A crossed roller bearing is filled through a radial hole in its outer ring. Your part closes that hole and continues the raceway across it. Radii are from the bearing's axis.

The hole is 8 mm, from the ring's 35.3 mm bore radius out to 43.5. From there a 10 mm counterbore runs to the outside at 45, and nothing may protrude. The hole's axis lies in the rollers' plane.

Rollers of 5 mm run crossed at 45° on a 35 mm radius. The ring's raceway is a 90° V with its point at radius 38.53. No roller may meet a raised edge. The worst roller load is about 840 N.

A 3 mm pin, parallel to the bearing's axis, passes 41 mm out and 4 mm to one side of the hole's axis. It is an m6 dowel in an H7 hole that is honed through ring and plug together. The part must go in one way round, be turned into line from outside, and come out again for service. Greased; 5,000 a year.

The nose is a piece of raceway, so the plug is 100Cr6 like any roller track. It is turned from bar, tapped, slotted and grooved. The nose is then hardened to 60 HRC. The pin's hole is honed with the plug in its own ring, and the nose is ground to suit that ring.

A 7.995 mm shank fits the hole closely. The head, 9.5 mm across and 1.2 mm thick, stops on the counterbore's floor and fixes the depth, with its top 0.3 mm below the ring's surface. The pin lies half in the shank's flank. It stops the plug from turning or being pushed out, and being on one side only, it allows one way round.

The V's flanks lie 0.005 mm behind the ring's, so rollers do not strike an edge as they come onto the plug. The price is that a roller loses its preload while it crosses. Setting the flanks back doesn't help a roller as it leaves: there the ring's own edge, left sharp, would stand 0.005 mm proud of the plug. So the ring's designer is asked to have that edge stoned down to the plug's flanks over about 0.5 mm, which makes the step a slope of 1 in 100. It is done on both sides of the hole, as the bearing turns both ways, and with the plug pinned in place before the bearing is filled. The relief at the point is 1 mm wide because it is milled.

Outside, a slot 1 mm wide turns the plug into line, and an M3 thread 3.5 mm deep draws it.

The part in CadQuery (millimetres):

```python
"""Filling plug."""

from math import sqrt
import cadquery as cq

EDGE = 0.3                                          # how far the groove's cut runs out past the nose
FINE_EDGE = 0.2                                     # chamfers on the nose and the head
M3 = 3
M3_CORE = 2.5
OUTER_D = 90
OUTER_BORE = 70.6
ROLLER_PCD = 70
ROLLER_D = 5
PRELOAD = 0.002                                     # on each roller; the rollers' sort is chosen to suit the measured grooves
VEE = (ROLLER_D - PRELOAD) / sqrt(2)                # from the rollers' centre to the point of a 90 degree groove
RELIEF_W, RELIEF_DEPTH = 0.6, 0.1                   # grinding relief at that point
PLUG_D = 8
PLUG_PLAY = 0.005
PLUG_SUNK = 0.3
PLUG_BACK = 0.005                                   # its flanks lie so far behind the ring's, so that the plug's own edges never stand proud; the ring's are stoned down to the plug
PLUG_RELIEF_W = 1                                   # its relief is milled
PLUG_HEAD_D, PLUG_HEAD_T, PLUG_SEAT_D = 9.5, 1.2, 10    # the head stops the plug in its counterbore
PLUG_SLOT_W, PLUG_SLOT_DEPTH = 1, 0.5               # turns it into line with the pin
DRAW_DEPTH, DRAW_CORE_DEPTH = 3.5, 4.3              # M3, to set the plug and to draw it
PIN_D = 3
PIN_OUT, PIN_SIDE = 41, PLUG_D / 2                  # it lies half in the plug's flank, so that the plug fits one way round only


def raceway(shoulder_r, z, side, back=0, relief=RELIEF_W):
    """Corners of a V groove with its relief, rising in z; side is 1 in the outer ring and -1 in the inner; back sets its flanks back."""
    point = ROLLER_PCD / 2 + side * (VEE + back * sqrt(2))
    half, flank_end, floor = abs(point - shoulder_r), point - side * relief / 2, point + side * RELIEF_DEPTH
    return [(shoulder_r, z - half), (flank_end, z - relief / 2), (floor, z - relief / 2),
            (floor, z + relief / 2), (flank_end, z + relief / 2), (shoulder_r, z + half)]


# Lies along x, from the rollers' centre outward. The V in its nose carries the outer ring's raceway across the filling hole
centre, r, head = -ROLLER_PCD / 2, (PLUG_D - PLUG_PLAY) / 2, PLUG_HEAD_D / 2
nose, end = centre + OUTER_BORE / 2, centre + OUTER_D / 2 - PLUG_SUNK

groove = (
    cq.Workplane("XZ")
    .polyline([(centre + x, z) for x, z in raceway(OUTER_BORE / 2 - EDGE, 0, 1, PLUG_BACK, PLUG_RELIEF_W)])
    .close()
    .revolve(360, (centre, 0, 0), (centre, 1, 0))
)
pin = cq.Workplane("XY", origin=(centre + PIN_OUT, PIN_SIDE, 0)).circle(PIN_D / 2).extrude(head, both=True)

plug = (
    cq.Workplane("XY")
    .polyline([(nose, 0), (end, 0), (end, head - FINE_EDGE), (end - FINE_EDGE, head), (end - PLUG_HEAD_T, head),
               (end - PLUG_HEAD_T, r), (nose + FINE_EDGE, r), (nose, r - FINE_EDGE)])
    .close()
    .revolve(360, (0, 0, 0), (1, 0, 0))
    .cut(groove)
    .cut(pin)
    .copyWorkplane(cq.Workplane("YZ", origin=(end, 0, 0)))
    .pushPoints([(0, 0)])
    .hole(M3_CORE, DRAW_CORE_DEPTH)
    .pushPoints([(0, 0)])
    .cskHole(M3, M3 + 2 * PLUG_SLOT_DEPTH, 90, DRAW_DEPTH)
    .pushPoints([(0, 0)])
    .rect(PLUG_SLOT_W, PLUG_SEAT_D)
    .cutBlind(-PLUG_SLOT_DEPTH)
)

result = plug
```
